In a floor-cleaning robot the front caster hangs in a U-shaped steel bracket under the floor plate, and one gusset on each side must lead its load across to a side rail. Measured from the machine's centre plane and the floor, the bracket's outer face stands at 68 mm and its underside at 128 mm, with an outer bend radius of 9.5 mm; the rail's inner face is at 165.7 mm and its web reaches from 140 mm up to the floor plate, whose underside is at 233 mm. The caster can take 1.2 kN on a bad sill, half of it to each side, in a wet place, and 800 gussets are needed a year.

The bracket sits midway between two rails, so the gussets and bracket work as a beam with its load in the middle. Bending is greatest at the bracket: 600 N × 98 mm = 59 Nm. There the plate is 91 mm deep, and 3.04 mm of steel sees 59,000 / (3.04 × 91² / 6) = 14 MPa. At the rail the bending has faded and mostly shear is left, so the depth tapers to 21 mm, where 600 N gives 9 MPa. On the way out from the bracket the square of the depth at first falls faster than the bending, so the stress peaks 29 mm from the rail, where the plate is 42 mm deep: 600 × 29 / (3.04 × 42² / 6) = 19.5 MPa, still far below the 235 MPa at which S235 yields.

The lower edge starts 14 mm above the bracket's underside. That keeps the weld on the flat side and off the 9.5 mm bend.

It is a flat, four-cornered piece of S235, laser cut without holes or bends. The same piece serves both sides, turned over. It is welded to bracket, rail and floor plate, then powder coated with the frame.

The part in CadQuery (millimetres):

```python
"""Caster gusset. Leads the caster's load from its bracket into a side rail.
Drawn lying flat: x counts from the machine's centre plane, y is the height above the floor, and z is the thickness."""

import cadquery as cq

PLATE = 3.04
HEAVY = 6.35
FLOOR_Z = 236
UNDER = FLOOR_Z - PLATE
RAIL_X = 172
CASTER_H = 128
CASTER_HALF = 68

result = (
    cq.Workplane("XY")
    .polyline([
        (CASTER_HALF, UNDER),
        (CASTER_HALF, CASTER_H + 14),
        (RAIL_X - HEAVY, 212),
        (RAIL_X - HEAVY, UNDER),
    ])
    .close()
    .extrude(PLATE)
)
```
